Please draw the thumb piece for a toy's power switch. The switch itself sits below the box's top, and its bare lever is too small and too deep for a child's finger.

Take z = 0 at the floor of the recess in which the piece slides, and the middle of the travel as x = y = 0.
- Recess: 8 mm in x, 20 mm in y, 1.4 mm deep.
- Opening in its floor: 6 × 9 mm, through 1.2 mm.
- Lever: 3 mm square, from the switch's top at z = -5 up to z = 0. It travels 3 mm along y, and the switch has its own stops and detent.

Dust and fingertips should stay out of the opening in both positions. The piece goes on from above after the switch is fitted, and must not fall off when the toy is turned over. We need 20,000 a year.

Covering the opening at both ends of travel decides the plate. It is 7.5 × 16.6 mm and 1 mm thick, so it always overlaps the 9 mm opening. It also keeps 0.2 mm from the recess's ends, which leaves the stopping to the switch.

The knob is 6 mm square and 2.2 mm high. It stands 0.8 mm above the box: enough for a thumb, little enough not to be knocked.

Below, a sleeve 5.6 mm square goes down 4.2 mm over the lever and ends 0.8 mm above the switch. Its socket is 3.4 mm wide, with a round rib on each side. The ribs stand 2.91 mm apart and grip the 3 mm lever by 0.09 mm, so the piece pushes on and stays without glue, while the rest of the socket needs no close size.

ABS, injection moulded: one core forms sleeve and socket, which also hollows the knob.

The model, in CadQuery:

```python
"""Switch slider. Switch cap, on the recess's floor; its sleeve goes down over the lever."""

import cadquery as cq

SIDES = (-1, 1)
DRAFT = 0.6
EDGE_R = 0.5
LEAD_IN = 0.3
END_PLAY = 0.2
ROOM = 0.2
CRUSH, CRUSH_R = 0.09, 0.5  # the press between two ribs, and a rib's radius
SWITCH_TRAVEL = 3
RECESS = (8, 20, 1.4)
SLIDER_T = 1
KNOB = 6
KNOB_H = 2.2
SWITCH_LEVER = 3
SLEEVE = 5.6
SLEEVE_H = 4.2

SLIDER_L = RECESS[1] - SWITCH_TRAVEL - 2 * END_PLAY


def ribbed(length, width, z, depth):
    """A socket that stands clear of what it holds, but for a rib on each side."""
    ribs = [(side * ((length - CRUSH) / 2 + CRUSH_R), 0) for side in SIDES]
    ribs += [(0, side * ((width - CRUSH) / 2 + CRUSH_R)) for side in SIDES]
    return (
        cq.Workplane("XY", origin=(0, 0, z))
        .rect(length + 2 * ROOM, width + 2 * ROOM)
        .extrude(depth)
        .pushPoints(ribs)
        .circle(CRUSH_R)
        .extrude(depth, combine="cut")
    )


socket = ribbed(SWITCH_LEVER, SWITCH_LEVER, -SLEEVE_H, SLEEVE_H + KNOB_H - SLIDER_T)
knob = (
    cq.Workplane("XY")
    .rect(KNOB, KNOB)
    .extrude(KNOB_H)
    .edges("|Z")
    .fillet(EDGE_R)
    .faces(">Z")
    .edges()
    .fillet(LEAD_IN)
)
sleeve = cq.Workplane("XY").rect(SLEEVE, SLEEVE).extrude(-SLEEVE_H, taper=DRAFT)
slider = (
    cq.Workplane("XY")
    .rect(RECESS[0] - 0.5, SLIDER_L)
    .extrude(SLIDER_T)
    .edges("|Z")
    .fillet(EDGE_R)
    .union(knob)
    .union(sleeve)
    .cut(socket)
)

result = slider
```
